- Covers a drone's winch and avionics, and carries its parachute unit. Datum: centre of the floor's top; y toward the tail, z up.
- Floor: M3 nuts at (±101.5, ±127).
- End covers begin at y = ±135.3, with lips 6 mm long underneath. Their outside, to be met flush: 186 mm wide at the floor, 97 mm high, shoulders R30, sides leaning in 2°.
- Parachute: centred at (0, −62) on the roof, M3 threads on a 132 mm circle at 45°; its 112 mm launcher reaches 20.5 mm below its base. Mass 0.7 kg; canopy pull and recoil go elsewhere. Four bridle legs run from it, outside the cover, to shackles on the frame.
- Strobe: M12 at (0, 85).
- Leads under the roof: two to the parachute and one to the strobe, with slack for a lift of 110 mm.
- Leads, both sides: two of 5 mm side by side at y −74, up to z 34; 3.5 mm ones at y −104, up to z 55. A plug's socket, +x side: 22 mm long and 14 mm high, on the floor at y −104, reaching out to x 96.
- Contents reach x −90 and z 78, and need air.
- Sun and showers; 100 a year.

The section between the two end covers never changes, so this piece can be bent from one flat sheet. At 100 a year that avoids a large mould. I use 2 mm ASA, which stands sunlight, cut flat and bent hot over a form.

It ends at y = ±135, leaving a 0.3 mm seam at each end cover. Four feet, each 16 mm long, turn outward to the floor nuts. There a screwdriver reaches them from outside. Small reliefs separate the feet from the side walls.

The openings for leads are slots 11.4 mm wide that run out through the lower edge. The cover therefore lifts straight off while these leads stay in place. Before that, the parachute's four bridle legs must be unshackled. The parachute's two leads and the strobe's one allow a lift of 110 mm, and are then unplugged. A notch in the +x wall clears the plug's socket.

The roof has a 112.6 mm hole for the launcher, four screw holes round it, and a 12.2 mm hole for the strobe. Its underside lies 17 mm above the tallest contents, which leaves room for leads. Six slanted slots, 3 mm wide, vent each side.

CAD program (build123d, mm):

```python
"""Middle cover. A sheet bent hot, with four feet; it covers the winch and the avionics, and carries the parachute. z = 0 lies 21 mm above the floor's top."""

import math
from build123d import *

def sin(degrees):
    return math.sin(math.radians(degrees))


def cos(degrees):
    return math.cos(math.radians(degrees))


def tan(degrees):
    return math.tan(math.radians(degrees))


M3_CLEAR = 3.4
BEAM_H = 40
RIVET_NUT_HEAD = 1
FLOOR = -BEAM_H / 2 - RIVET_NUT_HEAD
RELIEF = 3
HULL = [(135, 93, 76, 30), (143, 93, 76, 30), (175, 92, 68, 31), (208, 89, 55, 30), (240, 85, 38, 27), (270, 79, 16, 20)]  # y, half width, top, shoulder radius; this cover uses the first row
HULL_LEAN = 2
HOOD_T, TAB_W, TAB_END = 2, 16, 107  # the middle cover and its feet
COVER_BOLTS = [(x, y) for x in (-101.5, 101.5) for y in (-127, 127)]
LEAD_NOTCH_Y, AERIAL_NOTCH = -74, (-104, 34)
FINGER_GAP = 11.4  # no opening lets a 12 mm finger in
CHUTE_Y = -62
CHUTE_BOLTS = 132
LAUNCHER_D = 112
ROOF_PORT = LAUNCHER_D + 0.6
STROBE_Y = 85
ARM_AT = (87, -104)
UP = (Align.CENTER, Align.CENTER, Align.MIN)
CUT = Mode.SUBTRACT
X, Y, Z = Vector(1, 0, 0), Vector(0, 1, 0), Vector(0, 0, 1)


def facing(origin, way):
    """A place whose z axis points that way."""
    return Location(Plane(origin=origin, z_dir=way))


def peg(start, way, d, length, mode=Mode.ADD):
    """A round boss, or a hole, from start."""
    with Locations(facing(start, way)):
        Cylinder(d / 2, length, align=UP, mode=mode)


def arch(y, half, high, radius, inset=0.0, foot=FLOOR, way=1):
    """A section of the hull at y, standing on foot (way 1) or hanging from it (-1); inset gives the room inside."""
    base, crown = half - inset, half - inset - high * tan(HULL_LEAN)
    low, top = foot - way * bool(inset), foot + way * (high - inset)
    with BuildSketch(Plane.XZ.offset(-y)) as section:
        Polygon((-base, low), (base, low), (crown, top), (-crown, top), align=None)
        fillet(section.vertices().group_by(Axis.Y)[-1 if way > 0 else 0], radius - inset)
    return section.sketch


def hull_section(row, y=None, inset=0.0):
    return arch(row[0] if y is None else y, row[1], row[2] - FLOOR, row[3], inset)


ROOF = HULL[0][2]
CHUTE_SPOTS = [(CHUTE_BOLTS / 2 * cos(a), CHUTE_Y + CHUTE_BOLTS / 2 * sin(a)) for a in (45, 135, 225, 315)]
ACROSS = 2 * HULL[0][1]
ROOF_HOLES = [(p, M3_CLEAR) for p in CHUTE_SPOTS] + [((0, STROBE_Y), 12.2), ((0, CHUTE_Y), ROOF_PORT)]


def wall_openings(side):
    """What is cut out of one side wall of the middle cover, drawn over y and z"""
    end = HULL[0][0]
    with BuildSketch() as openings:
        with Locations((LEAD_NOTCH_Y, FLOOR)):
            SlotOverall(82, FINGER_GAP, rotation=90)  # battery leads
        with Locations((AERIAL_NOTCH[0], FLOOR)):
            SlotCenterToCenter(2 * (AERIAL_NOTCH[1] - FLOOR), FINGER_GAP, rotation=90)  # receivers' and modems' leads
        with Locations((70, 18)), GridLocations(9, 0, 6, 1):
            SlotOverall(30, 3, rotation=75)  # winch vents
        with Locations((0, FLOOR)), GridLocations(2 * (end - TAB_W) - RELIEF, 0, 2, 1):
            SlotOverall(16, RELIEF, rotation=90)
        if side > 0:
            with Locations((ARM_AT[1] - 1, FLOOR)):
                RectangleRounded(26, 30, 2)
    return openings.sketch


end, half = HULL[0][:2]
lean, knee = tan(HULL_LEAN), 3 * HOOD_T
foot = [(half - HOOD_T, 0), (TAB_END, 0), (TAB_END, HOOD_T), (half - HOOD_T * lean, HOOD_T), (half - knee * lean, knee), (half - HOOD_T - knee * lean, knee)]
with BuildPart() as piece:
    extrude(hull_section(HULL[0], 0), end, both=True)
    extrude(hull_section(HULL[0], 0, HOOD_T), end, both=True, mode=CUT)
    with Locations((0, 0, FLOOR)), GridLocations(0, 2 * end, 1, 2):
        Box(2 * ACROSS, 2 * TAB_W, knee, align=UP, mode=CUT)
    for side in (-1, 1):
        with BuildSketch(Plane.XZ) as section:
            Polygon(*[(side * x, FLOOR + z) for x, z in foot[::side]], align=None)
            for (x, z), radius in ((foot[0], 2 * HOOD_T), (foot[3], HOOD_T)):
                fillet(section.vertices().sort_by_distance((side * x, FLOOR + z, 0))[0], radius)
        for way in (-1, 1):
            extrude(Pos(Y * way * end) * section.sketch, TAB_W, Y * -way)
        extrude(Plane.YZ * wall_openings(side), ACROSS, X * side, mode=CUT)
    for spot, d in ROOF_HOLES:
        peg((*spot, ROOF), -Z, d, HOOD_T, CUT)
    for spot in COVER_BOLTS:
        peg((*spot, FLOOR), Z, M3_CLEAR, HOOD_T, CUT)

result = piece.part
```
